Design the rear end of a servo motor's housing, 3,000 a year. Datum: rear face and shaft axis; y points up to the power connector, z toward the stator.

- Stator joint at z = 58: spigot 120, 3.5 high, with a film of liquid sealant on the faces. M5 bolts pass through at (-57.5, 32.5) and each quarter turn.
- Outline as the stator's: 130 round, with a flat 80 wide on each of four sides, 130 across. The motor's M8 mounting screws, on a 145 circle on the diagonals, go in from behind, past the body.
- Bearing 47 x 14, free to slide, on a spring washer that needs 2 mm. Load 156 N. The shaft, 16 across, runs on through to the sensor.
- Sensor unit on the rear face: spigot 80, 4 high, O-ring of 2 mm cord, four M4 screws on a 106 circle, on the diagonals.
- Connector facing up on a flat gasket, centred at z = 20: flange 41.3 square, M3 screws 31.75 apart, shell 31 across and 7 deep. Its seat is at most 90 above the axis.
- Earth lug, M4, at (-20, 38). Lead clip, M3, at (32.4, 11.8).
- Coil ends with the splice on them, diameters 82 to 111, come down to z = 27.
- Coolant spray, IP65.

A shell with a hub inside and a hollow boss on its side calls for a casting. It is A356 from a gravity die, with a side core for the lead way, then turned, milled and drilled.

- The boss seat is 81 above the axis. That leaves height for the leads to bend between the inner room and the connector's solder cups. The boss spreads at its foot to blend into the body.
- Only the top 8 mm of the lead way is bored, to 32, for the connector's shell. The rest stays as cast.
- The bearing seat is 17 deep: 2 for the spring washer, 14 for the ring and 1 over.
- The sensor's register leaves 4.5 of floor, so four webs, 7 high, stiffen it.
- The O-ring gland is 1.5 deep and squeezes the cord by a quarter.
- The floor is 9 thick but the M4 threads are 10 deep, so bosses rise to z = 18 behind them. The earth lug and the clip have bosses of their own.

The part in build123d (millimetres):

```python
"""Rear bracket."""

from functools import cache
from math import cos, radians, sin, tan
from build123d import *

FRAME = 130
HALF = FRAME / 2
FLAT_W, RIB_R, FLUTE_R = 80, 6, 5       # width across the ribs of a side, their radius, radius beside a flute's floor
DRAFT, CORE_DRAFT, STOCK = 0.75, 2, 1.5  # gravity die castings: degrees outside and inside, machining stock
TIE_AT = (-57.5, 32.5)
TIE_HOLE = 5.5
LEAD_IN = 0.5
QUARTERS = (0, 90, 180, 270)
REAR_LEN = 58
ROOM_D = 117
WEB_T = 5
REAR_WEB_H = 7
CAST_R = 3
TIE_TAP = 13
SPIGOT_D = 120
SPIGOT_H = 3.5
BOSS_W, BOSS_TOP, BOSS_LEN, BOSS_R = 43.5, 81, 41.5, 3
BOSS_KNEE, BOSS_FOOT, BOSS_BLEND = 72, 42, 5          # the boss spreads at its foot: from this height, degrees, blend radius
POWER_Z = 20
POWER_HOLE = 32
REAR_FLOOR, REAR_HUB_D, REAR_HUB_END = 9, 58, 26
REAR_BEARING = (20, 47, 14)
SHAFT_HOLE = 20
REGISTER_D = 80
REGISTER_H = 4
GLAND_W = 2.7
GLAND_H = 1.5
FOOT_BOSS_D, FOOT_BOSS_H = 12, 18
EARTH_AT, EARTH_BOSS_D, EARTH_BOSS_H = (-20, 38), 12, 17
WIRE_CLIP_AT, WIRE_CLIP_PCD, CLIP_BOSS_W, CLIP_BOSS_H = 20, 69, 10, 16
FOOT_PCD = 106
POWER = dict(flange=41.3, thick=3, holes=31.75, thread=34.9, rear=31, pin=2.4, tip=20.4, gasket=43.5)
INSERT_BACK = -7


def polar(r, angle):
    return r * cos(radians(angle)), r * sin(radians(angle))


def turned(point, angle):
    c, s = polar(1, angle)
    return point[0] * c - point[1] * s, point[0] * s + point[1] * c


def square(pitch):
    return [turned((pitch / 2, pitch / 2), a) for a in QUARTERS]


def diagonal(pcd):
    return [polar(pcd / 2, 45 + a) for a in QUARTERS]


def slope(length, angle):
    return length * tan(radians(angle))


TIE_HOLES = [turned(TIE_AT, a) for a in QUARTERS]
WIRE_CLIP_HOLE = polar(WIRE_CLIP_PCD / 2, WIRE_CLIP_AT)


def half_section(points, rounds=None):
    """The (r, z) outline of a round feature, to be revolved; rounds: {corner: radius}."""
    with BuildSketch(Plane.XZ) as section:
        with BuildLine():
            Polyline(*points, close=True)
        make_face()
        for corner, radius in (rounds or {}).items():
            fillet(section.vertices().sort_by_distance((*points[corner], 0))[0], radius)
    return section.sketch


def hole_section(d, depth, tap=0, tap_depth=0):
    """A blind drilled hole down from z = 0, tapped at its mouth."""
    mouth = [(tap / 2, 0), (tap / 2, -tap_depth), (d / 2, -tap_depth)] if tap else [(d / 2, 0)]
    return half_section([(0, 0), *mouth, (d / 2, -depth), (0, -depth - slope(d / 2, 20))])


TAP_DRILL, PITCH = {3: 2.5, 4: 3.3, 5: 4.2}, {3: 0.5, 4: 0.7, 5: 0.8}
TAP_DEPTH = {"tie": TIE_TAP, "retainer": 8.5, "foot": 10, "earth": 7.5, "clip": 6.5, "power": 7.5, "signal": 7.5, "cover": 7.5, "post": 6.5}


def drill_depth(size, use):
    return TAP_DEPTH[use] + 2 * PITCH[size]


@cache
def tapped_hole(size, use):
    with BuildPart() as hole:
        revolve(hole_section(TAP_DRILL[size], drill_depth(size, use), size, TAP_DEPTH[use]), Axis.Z)
    return hole.part


@cache
def frame_outline(grow=0.0):
    """A round yoke with a flat between two ribs on each side; the flutes between them clear the mounting screws."""
    with BuildSketch() as outline:
        Rectangle(FRAME + 2 * grow, FLAT_W + 2 * grow)
        Rectangle(FLAT_W + 2 * grow, FRAME + 2 * grow)
        Circle(HALF + grow - 0.01)
        fillet([v for v in outline.vertices() if Vector(v).length > HALF + 5], RIB_R + grow)
        fillet([v for v in outline.vertices() if Vector(v).length < HALF + 1], FLUTE_R - grow)
    return outline.sketch


def webs(floor, way, high):
    """Four stiffening webs on a bracket's floor; way: toward the stator."""
    foot, crest = WEB_T / 2 + 0.5, WEB_T / 2 - 0.5
    flank = [(foot + CAST_R, floor - way), (foot + CAST_R, floor), (foot, floor), (crest, floor + way * high)]
    section = half_section([*flank, *[(-u, z) for u, z in reversed(flank)]], dict.fromkeys((2, 3, 4, 5), CAST_R / 2))
    with BuildPart() as cross:
        for angle in (45, 135):
            extrude(Rot(0, 0, angle) * section, amount=HALF, both=True)
    return cross.part


def joint_recess(z, way):
    """Outline that faces a bracket at z and bores the seat for the stator's spigot; way: toward the stator."""
    r, floor = SPIGOT_D / 2, z - way * (SPIGOT_H + 0.5)
    return half_section([(50, floor), (r, floor), (r, z - way * LEAD_IN), (r + LEAD_IN, z), (100, z), (100, z + way * 5), (50, z + way * 5)])


def boss_plane(y, z):
    """The plane of a receptacle's seat."""
    return Plane((0, y, z), x_dir=(1, 0, 0), z_dir=(0, 1, 0))


@cache
def rear_bracket_casting(lead_way=True):
    """As it leaves the die; the lead way through the boss is formed by a side core."""
    length, hub_end, top = REAR_LEN + STOCK, REAR_HUB_END + STOCK, BOSS_TOP + STOCK
    with BuildPart() as boss:
        for y, grow in ((top + 1, 0), (BOSS_KNEE, 0.5), (HALF - 2, 0.5 + slope(BOSS_KNEE - HALF + 2, BOSS_FOOT))):
            with BuildSketch(boss_plane(y, 0)) as plan:
                side = BOSS_W / 2 + grow
                Polygon(*[(v, -u) for u, v in mirrored([(-5, -side), (BOSS_LEN + grow, slope(BOSS_LEN + grow + 5, DRAFT) - side)])], align=None)
                fillet(plan.vertices().group_by(Axis.Y)[0], BOSS_R + grow / 3)
        loft(ruled=True)
        split(bisect_by=Plane.XY.offset(-STOCK))
        split(bisect_by=Plane((0, top, 0), z_dir=(0, -1, -slope(1, DRAFT))))
    with BuildPart() as room:
        revolve(half_section([(ROOM_D / 2, length), (ROOM_D / 2 - slope(length - REAR_FLOOR, 1.5), REAR_FLOOR), (REAR_HUB_D / 2 + slope(hub_end - REAR_FLOOR, CORE_DRAFT), REAR_FLOOR),
                              (REAR_HUB_D / 2, hub_end), (0, hub_end), (0, length)], {1: CAST_R, 2: CAST_R}), Axis.Z)
        add(webs(REAR_FLOOR, 1, REAR_WEB_H), mode=Mode.SUBTRACT)
        with BuildSketch(Plane.XY.offset(REAR_FLOOR - 1)):
            with PolarLocations((FOOT_PCD + FOOT_BOSS_D) / 2, 4, 45):
                SlotCenterToCenter(FOOT_BOSS_D, FOOT_BOSS_D + 1)
        extrude(amount=FOOT_BOSS_H - REAR_FLOOR + 1, taper=1.5 * CORE_DRAFT, mode=Mode.SUBTRACT)
        with BuildSketch(Plane.XY.offset(REAR_FLOOR - 1)):
            with PolarLocations((WIRE_CLIP_PCD - CLIP_BOSS_W) / 2, 1, WIRE_CLIP_AT):
                SlotCenterToCenter(CLIP_BOSS_W, CLIP_BOSS_W + 1)
        extrude(amount=CLIP_BOSS_H - REAR_FLOOR + 1, taper=1.5 * CORE_DRAFT, mode=Mode.SUBTRACT)
        with Locations((*EARTH_AT, REAR_FLOOR - 1)):
            Cone(EARTH_BOSS_D / 2 + 0.6, EARTH_BOSS_D / 2, EARTH_BOSS_H + STOCK - REAR_FLOOR + 1, align=(Align.CENTER, Align.CENTER, Align.MIN), mode=Mode.SUBTRACT)
    with BuildPart() as casting:
        extrude(Plane.XY.offset(-STOCK) * frame_outline(), amount=length + STOCK, taper=DRAFT)
        add(boss.part)
        for y in (BOSS_KNEE, HALF - 0.3):
            fillet([e for e in casting.edges() if e.center().Z > 0 and abs(e.center().X) < 31 and e.center().Z < 55 and all(abs(v.Y - y) < 0.5 for v in e.vertices())], BOSS_BLEND)
        add(room.part, mode=Mode.SUBTRACT)
        seat, register = REAR_BEARING[1] / 2 - STOCK, REGISTER_D / 2 - STOCK
        revolve(half_section([(0, REAR_FLOOR + STOCK), (seat - 0.6, REAR_FLOOR + STOCK), (seat, hub_end), (0, hub_end)], {1: 1}), Axis.Z, mode=Mode.SUBTRACT)
        revolve(half_section([(0, -STOCK), (register, -STOCK), (register - 0.5, REGISTER_H - 1), (0, REGISTER_H - 1)], {2: 1}), Axis.Z, mode=Mode.SUBTRACT)
        if lead_way:
            add(lead_way_core(), mode=Mode.SUBTRACT)
    return casting.part


def lead_way_core(reach=5):
    with BuildPart() as core:
        with BuildSketch(boss_plane(50, POWER_Z)):
            Circle(POWER_HOLE / 2 - 3)
        extrude(amount=BOSS_TOP - 50 + reach, taper=-CORE_DRAFT)
    return core.part


@cache
def make_rear_bracket():
    seat, register, floor = REAR_BEARING[1] / 2, REGISTER_D / 2, REGISTER_H + 0.5
    with BuildPart() as bracket:
        add(rear_bracket_casting())
        # rear face with the sensor unit's register and O-ring gland, shaft hole and bearing seat
        revolve(half_section([(0, -5), (100, -5), (100, 0), (register + GLAND_W, 0), (register + GLAND_W, GLAND_H), (register + 0.3, GLAND_H), (register, GLAND_H + 0.3), (register, floor),
                              (SHAFT_HOLE / 2, floor), (SHAFT_HOLE / 2, REAR_FLOOR), (seat, REAR_FLOOR), (seat, REAR_HUB_END - 1), (seat + LEAD_IN, REAR_HUB_END),
                              (33, REAR_HUB_END), (33, REAR_HUB_END + 5), (0, REAR_HUB_END + 5)]), Axis.Z, mode=Mode.SUBTRACT)
        revolve(joint_recess(REAR_LEN, 1), Axis.Z, mode=Mode.SUBTRACT)
        with Locations(*TIE_HOLES):
            Cylinder(TIE_HOLE / 2, 3 * REAR_LEN, mode=Mode.SUBTRACT)
        with Locations(*[Location((x, y, 0), (180, 0, 0)) for x, y in diagonal(FOOT_PCD)]):
            add(tapped_hole(4, "foot"), mode=Mode.SUBTRACT)
        with Locations((*EARTH_AT, EARTH_BOSS_H)):
            Cylinder(EARTH_BOSS_D / 2 + 2, STOCK + 1, align=(Align.CENTER, Align.CENTER, Align.MIN), mode=Mode.SUBTRACT)
            add(tapped_hole(4, "earth"), mode=Mode.SUBTRACT)
        with Locations((*WIRE_CLIP_HOLE, CLIP_BOSS_H)):
            add(tapped_hole(3, "clip"), mode=Mode.SUBTRACT)
        with Locations(boss_plane(BOSS_TOP, POWER_Z)):
            Box(60, 60, 5, align=(Align.CENTER, Align.CENTER, Align.MIN), mode=Mode.SUBTRACT)
            Cylinder(POWER_HOLE / 2, 2 * (1 - INSERT_BACK), mode=Mode.SUBTRACT)
            with Locations(*square(POWER["holes"])):
                add(tapped_hole(3, "power"), mode=Mode.SUBTRACT)
    return bracket.part


def mirrored(points):
    return [*points, *[(u, -v) for u, v in reversed(points)]]


result = make_rear_bracket()
```
